- Inner half of a humanoid's right thigh. It carries the knee drive and one side of the knee.
- Datum: hip axis and the leg's middle plane, where the outer half meets it. Depth runs towards the other leg, y rearward, z up.
- Knee drive: axis at y 0, z -40; 138 mm can from depth 21 inward. Its collar, 76 mm across, has 2.5 mm of bearing length. Eight M5 threads on a 124 mm circle.
- The drive's crank sweeps a 59 mm radius at depth 7 to 13. A link to the knee sweeps y -52 to -16 about the middle plane.
- Knee: z -365, roller bearing 35 × 11 mm from depth 13. The shank's tongue, 24 mm thick about the middle plane, swings between the halves from 5° forward to 110° back.
- Outer half: 4 mm dowels at (y, z) (58, -84) and (-4, -300), and six M4 threads.
- A dome closes the drive at depth 62.
- Peaks: 225 N m at the drive, 10 kN in the link, 5.8 kN on the bearing.
- 100 a year.

Drive seat, knee bearing and dowels must hold their places under 10 kN, so the half is one piece, milled from 6061-T6 billet with the hollow side first.

The drive sits in a ring 7 mm thick with 4 mm under the screw heads. The ring's bore takes the link force from the collar: 10,000 / (76 × 2.5) = 53 MPa. A 138 mm recess in front of it clears the crank.

Below, a hollow 12 mm deep makes room for the link. It deepens to 22 mm under z -114, and stepped pockets on both sides of a rib take out more weight. The skin keeps at least 5 mm behind the pockets, but about 4 mm along the hollow's front edge. Beside the M4 head at (y, z) (-57, -212) only 1.8 mm is left to the hollow.

The bearing pocket ends on a 3 mm shoulder with a 28 mm hole. The first dowel hole has 0.02 mm of play and locates the half. The second has 0.2 mm and only stops it turning, so the two can't fight. The M4 heads sink in from the inner side.

The part in CadQuery (millimetres):

```python
"""Right inner thigh."""

import math
import cadquery as cq

FAR = 500  # a cut that goes through all
THIGH = 365
NOSE, RING_GAP = 8, 1  # the output stands NOSE out of the case; the link's mounting ring ends RING_GAP short of it
BEARING_D, BEARING_WIDTH = 35, 11  # NJ202
LEG_D, LEG_COLLAR = 138, 76  # of the knee drive's can and of the collar on its case
LEG_MOUNT = (8, 124)  # count, circle
LEG_GRIP = 4

DRUM_R = 80
KNEE_DRIVE_DROP, KNEE_FACE_X, KNEE_R = 40, -13, 42
THIGH_ROWS = (  # z, half width, y0, y1, n
    (-340, 30, -44, 40, 4), (-315, 30, -47, 38, 3.6), (-270, 30, -55, 41, 3.4), (-215, 32, -64, 46, 3.2), (-165, 36, -70, 50, 3),
    (-138, 42, -73, 52, 3), (-124, 54, -74, 54, 3.4), (-112, 70, -75, 56, 4), (-88, 80, -78, 65, 5), (-64, 80, -80, 76, 6),
)
THIGH_INNER_FLAT = 62
KNEE_FLAT = 27
KNEE_GAP = 13
THIGH_BOLT_SEAT = -12
THIGH_BOLTS = [(-64, -112), (-61, -165), (-57, -212), (41, -150), (35, -225), (25, -305)]
DOWEL_PLAY = (0.02, 0.2)  # in the inner half: the first dowel locates it, the second clocks it
THIGH_DOWELS = ((58, -84), (-4, -300))
THIGH_CHANNEL = ((16, -156, 17), (14, -280, 8))
THIGH_HOLLOW = ((-52.5, -55, 9), (-52.5, -205, 30), (-37, -300, 9), (-10, -300, 9), (-6, -55, 9))
THIGH_BULKHEAD = -114  # under it, stepped pockets on each side of a rib follow the skin at 5 mm or more
THIGH_POCKETS = ((-30, -11, -228, 25), (-42, -10, -165, 28), (-46, -9, -137, 35), (0, 34, -133, 35))  # front, back, lower end, depth


def polar(r, angle):
    return r * math.cos(math.radians(angle)), r * math.sin(math.radians(angle))


def outline(*corners):
    """A polygon of corners (x, y) or (x, y, radius)."""
    points = [cq.Vector(c[0], c[1]) for c in corners]
    path = cq.Workplane("YZ")
    for k, (p, corner) in enumerate(zip(points, corners)):
        a, b = (points[k - 1] - p).normalized(), (points[(k + 1) % len(points)] - p).normalized()
        half, r = math.acos(a.dot(b)) / 2, corner[2] if len(corner) == 3 else 0
        start = p + a * (r / math.tan(half))
        path = path.lineTo(start.x, start.y) if k else path.moveTo(start.x, start.y)
        if r:
            middle = p + (a + b).normalized() * (r / math.sin(half) - r)
            end = p + b * (r / math.tan(half))
            path = path.threePointArc((middle.x, middle.y), (end.x, end.y))
    return path.close()


def belt(a, b):
    """The outline of a belt laid round two circles (x, y, radius)."""
    way = math.degrees(math.atan2(b[1] - a[1], b[0] - a[0]))
    lean = math.degrees(math.acos((a[2] - b[2]) / math.dist(a[:2], b[:2])))

    def on(wheel, angle):
        x, y = polar(wheel[2], angle)
        return wheel[0] + x, wheel[1] + y

    return (
        cq.Workplane("YZ")
        .moveTo(*on(a, way + lean))
        .threePointArc(on(a, way + 180), on(a, way - lean))
        .lineTo(*on(b, way - lean))
        .threePointArc(on(b, way), on(b, way + lean))
        .close()
    )


def side_view(x, y=0, z=0):
    return cq.Workplane("YZ", origin=(x, y, z))


def lead_in(d, mouth, size=0.5):
    """A chamfer at the mouth of a bore that runs along -X."""
    return cq.Workplane(obj=cq.Solid.makeCone(d / 2 + size, d / 2, size, cq.Vector(*mouth), cq.Vector(-1, 0, 0)))


def oval(z, w, y0, y1, n):
    """A section at height z. n: 2 an ellipse, 3 full, 6 nearly square."""
    points = []
    for k in range(32):
        c, s = polar(1, 11.25 * (k + 0.5))
        size = (abs(c) ** n + abs(s) ** n) ** (1 / n)
        points.append(cq.Vector(c / size * w, (y0 + y1 + s / size * (y1 - y0)) / 2, z))
    return cq.Wire.assembleEdges([cq.Edge.makeSpline(points, periodic=True, parameters=list(range(33)))])


def sections(rows, count):
    """Sections to loft, at even steps on curves through rows (z, half width, y0, y1, n)."""
    steps = [math.hypot(b[0] - a[0], max(abs(v - u) for u, v in zip(a[1:4], b[1:4]))) for a, b in zip(rows, rows[1:])]
    rates = [[(v - u) / h for u, v in zip(a, b)] for a, b, h in zip(rows, rows[1:], steps)]
    slopes = [rates[0], *([2 * p * q / (p + q) if p * q > 0 else 0 for p, q in zip(a, b)] for a, b in zip(rates, rates[1:])), rates[-1]]
    out = []
    for i in range(count):
        s, k = i * sum(steps) / (count - 1), 0
        while k < len(steps) - 1 and s > steps[k]:
            s, k = s - steps[k], k + 1
        t, h = s / steps[k], steps[k]
        blend = lambda a, b, p, q: (1 - t) ** 2 * ((1 + 2 * t) * a + t * h * p) + t * t * ((3 - 2 * t) * b + (t - 1) * h * q)
        out.append(oval(*map(blend, rows[k], rows[k + 1], slopes[k], slopes[k + 1])))
    return out


def make_left_inner_thigh():
    # The sculpted blank
    knee = [(-THIGH - polar(KNEE_R, a)[0], THIGH_ROWS[0][1], -polar(KNEE_R, a)[1], polar(KNEE_R, a)[1], 4) for a in (12, 30, 50, 70, 90)]
    drum = [(polar(DRUM_R, a)[0] - KNEE_DRIVE_DROP, 80, -polar(DRUM_R, a)[1], polar(DRUM_R, a)[1], 6) for a in (90, 76, 62, 48, 34, 20, 8)]
    thigh = cq.Workplane(obj=cq.Solid.makeLoft(sections([*knee, *THIGH_ROWS, *drum], 48)))
    thigh = thigh.intersect(cq.Workplane("XY").box(THIGH_INNER_FLAT, 2 * FAR, 2 * FAR).translate((-THIGH_INNER_FLAT / 2, 0, 0)))
    thigh = thigh.cut(belt(*THIGH_CHANNEL).extrude(-FAR).translate((-5, 0, 0)))
    thigh = thigh.cut(belt((0, -THIGH, KNEE_R + 0.5), (0, -FAR, 2 * KNEE_R)).extrude(-FAR).translate((-KNEE_FLAT, 0, 0)))

    # The rooms of the crank, the link and the shank's tongue
    thigh = thigh.cut(side_view(0, 0, -KNEE_DRIVE_DROP).circle(138 / 2).extrude(KNEE_FACE_X - RING_GAP))
    thigh = thigh.cut(outline(*THIGH_HOLLOW).extrude(-12))
    thigh = thigh.cut(outline(*((y, min(z, THIGH_BULKHEAD), r) for y, z, r in THIGH_HOLLOW)).extrude(-22))
    for y0, y1, z, depth in THIGH_POCKETS:
        pocket = outline((y0, z, 9), (y1, z, 9), (y1, THIGH_BULKHEAD, 9), (y0, THIGH_BULKHEAD, 9))
        thigh = thigh.cut(pocket.extrude(-depth))
    thigh = thigh.cut(outline((-FAR, -340), (-15, -340), (-15, -170, 5), (-52.5, -170, 5), (-52.5, -222), (-FAR, -222)).extrude(-6))
    thigh = thigh.cut(
        outline((-FAR, 56 - THIGH), (-12, 56 - THIGH, 12), (22, 22 - THIGH, 12), (FAR, 200 - THIGH), (0, -2 * FAR)).extrude(-KNEE_GAP)
    )

    # Knee bearing
    thigh = thigh.cut(side_view(0, 0, -THIGH).circle(BEARING_D / 2).extrude(-KNEE_GAP - BEARING_WIDTH))
    thigh = thigh.cut(lead_in(BEARING_D, (-KNEE_GAP, 0, -THIGH)))
    thigh = thigh.cut(side_view(0, 0, -THIGH).circle(28 / 2).extrude(-FAR))

    # Dowels
    for (y, z), play in zip(THIGH_DOWELS, DOWEL_PLAY):
        thigh = thigh.cut(side_view(0, y, z).circle((4 + play) / 2).extrude(-8))
    thigh = thigh.cut(lead_in(4 + DOWEL_PLAY[0], (0, *THIGH_DOWELS[0])))

    # In the link's ring: the pilot bore, the room for the can, and the screw holes
    count, pcd = LEG_MOUNT
    seat_x, can_x = KNEE_FACE_X - NOSE + LEG_GRIP, KNEE_FACE_X - NOSE
    thigh = thigh.cut(side_view(KNEE_FACE_X, 0, -KNEE_DRIVE_DROP).circle(LEG_COLLAR / 2).extrude(-NOSE))
    thigh = thigh.cut(side_view(can_x, 0, -KNEE_DRIVE_DROP).circle((LEG_D + 1) / 2).extrude(-FAR))
    for d, x, depth in ((5.5, seat_x, LEG_GRIP), (10, KNEE_FACE_X, NOSE - LEG_GRIP)):
        holes = side_view(x, 0, -KNEE_DRIVE_DROP).polarArray(pcd / 2, 180 / count, 360, count).circle(d / 2)
        thigh = thigh.cut(holes.extrude(-depth))

    # Clearance holes, counterbored from the seat outwards
    thigh = thigh.cut(side_view(THIGH_BOLT_SEAT).pushPoints(THIGH_BOLTS).circle(4.5 / 2).extrude(-THIGH_BOLT_SEAT))
    thigh = thigh.cut(side_view(THIGH_BOLT_SEAT).pushPoints(THIGH_BOLTS).circle(7.5 / 2).extrude(-FAR))

    # Threads of the knee cover's screws, blind with the tap drill's run-out
    for d, depth in ((3, 6.5), (2.5, 7.5)):
        holes = side_view(-THIGH_INNER_FLAT, 0, -KNEE_DRIVE_DROP).polarArray(73.5, 45, 360, 4).circle(d / 2)
        thigh = thigh.cut(holes.extrude(depth))
    return thigh


result = make_left_inner_thigh().mirror("YZ")
```
